Both reels of a ribbon machine have a friction coupling in which a spring presses a disc against a laminate washer, and the disc must turn with the spindle while free to slide along it. The washer is 46 mm outside and 25.2 mm inside; the spindle is 25 mm with a parallel key 8 mm wide and 14 mm long, standing 3 mm proud. On the disc's other face bears a spring between 27 and 35 mm in diameter, with up to about 180 N. The disc passes on up to 1.5 N·m and slips against the washer for hours at a time, dry. At two a machine, that makes 120 a year.

The disc rubs dry, so its face has to be hard wearing and flat. I turn it from C45 bar, broach the keyway and blacken it. Blackening is finished with oil, which would soak into the washer and let the coupling slip too early, so the disc is washed in solvent and fitted dry.

It is 46 mm across, the same as the washer, so nearly the whole washer carries load. Over that ring 180 N make less than 0.2 MPa.

The 25.1 mm bore and the 8.1 mm keyway each leave 0.1 mm, so the spring can push the disc along as the washer wears. At 16 mm thick it covers the whole 14 mm key and stays square on the shaft.

The key's load is small: 1.5 N·m at 12.5 mm radius is 120 N. Outside the keyway 7 mm of steel remain, and the spring bears on a flat back, broken only by the keyway.

The model, in OpenSCAD:

```openscad
// Pressure disc.

$fn = 96;

KEY_W = 8;
KEY_IN_HUB = 3.3;
KEY_PLAY = 0.1;
JOURNAL_D = 25;  // diameter of the spindle
FRICTION_D = 46;
PRESSURE_DISC_T = 16;
eps = 0.01;

// A turned disc of diameter d from a to b, with both ends chamfered.
module shaft(d, a, b, edge = 0.5) {
    r = d / 2;
    rotate_extrude()
        polygon([
            [0, a], [r - edge, a], [r, a + edge],
            [r, b - edge], [r - edge, b], [0, b]
        ]);
}

// A keyed hub that slides on a shaft of d; its keyway lies toward +x.
module keyed_bore(a, b, d, play) {
    key_w = KEY_W + KEY_PLAY;
    translate([0, 0, a - eps])
        linear_extrude(b - a + 2 * eps)
            union() {
                circle(d = d + play);
                translate([0, -key_w / 2])
                    square([d / 2 + KEY_IN_HUB, key_w]);
            }
}

difference() {
    shaft(FRICTION_D, -PRESSURE_DISC_T, 0);
    keyed_bore(-PRESSURE_DISC_T, 0, JOURNAL_D, 0.1);  // keyed hub 25
}
```
